Two motor leads leave a vacuum chamber through a notch in its wall, and the notch must be airtight. The wall is 1.75 to 1.85 mm thick there. Measured from the wall's top edge, the notch is 5 mm deep, 7 mm wide at the top and tapers by 5° a side, with its lower corners rounded to 1 mm. The leads are 1.3 mm across, 3 mm apart, centred 2.7 mm below the top edge. A foam gasket comes down on the wall's top, so nothing may stand above it. Suction is 2,800 Pa. The wall is a plastic moulding with the usual tolerances, and the piece is pushed in by hand from above. We need 100,000 a year.

The piece has to seal on three sides of a tapered notch and round two leads, with only a hand's push. Silicone is soft enough to take up a moulded wall's tolerance, and it is pressed in a shut mould.

The waist follows the notch but is 0.45 mm larger at each side and at the bottom, so it is squeezed on all three. The taper lets its narrow end just enter the notch, and it tightens all the way down. Its top stays level with the wall, where the gasket closes the fourth side.

A 1.2 mm flange on either face stops the suction pulling it through. The flanges stand 2 mm apart, which leaves slight play on the wall. The lead holes are 1.2 mm for 1.3 mm leads, so they grip the insulation.

CAD program (CadQuery, mm):

```python
"""Lead grommet. Origin on the wall's centre line at its top; its waist is squeezed in the notch, and its holes grip the leads."""

import math

import cadquery as cq

WALL = 2
CHAMBER_Z = 32.1
GROMMET_W, GROMMET_H, GROMMET_FLANGE, GROMMET_TAPER, GROMMET_SQUEEZE = 7, 5, 1.2, 5, 0.45
WIRE_D = 1.3
LEAD_PITCH = 3
LEAD_Z = 29.4


def grommet_outline(grow):
    """The notch for the motor leads, seen along z, the way they run; y is up, and it hangs from its top edge at y = 0."""
    height = GROMMET_H + grow
    top = GROMMET_W / 2 + grow
    bottom = top - height * math.tan(math.radians(GROMMET_TAPER))
    return (
        cq.Sketch()
        .polygon([(-top, 0), (-bottom, -height), (bottom, -height), (top, 0), (-top, 0)])
        .vertices("<Y")
        .fillet(1 + grow)
        .reset()
    )


waist = cq.Workplane("XY").placeSketch(grommet_outline(GROMMET_SQUEEZE)).extrude(WALL / 2, both=True)
flange = (
    cq.Workplane("XY", origin=(0, 0, WALL / 2))
    .placeSketch(grommet_outline(GROMMET_FLANGE))
    .extrude(GROMMET_FLANGE)
)
grommet = (
    waist.union(flange)
    .union(flange.mirror("XY"))
    .copyWorkplane(cq.Workplane("XY", origin=(0, LEAD_Z - CHAMBER_Z, WALL / 2 + GROMMET_FLANGE)))
    .rarray(LEAD_PITCH, 1, 2, 1)
    .hole(WIRE_D - 0.1)
)

result = grommet
```
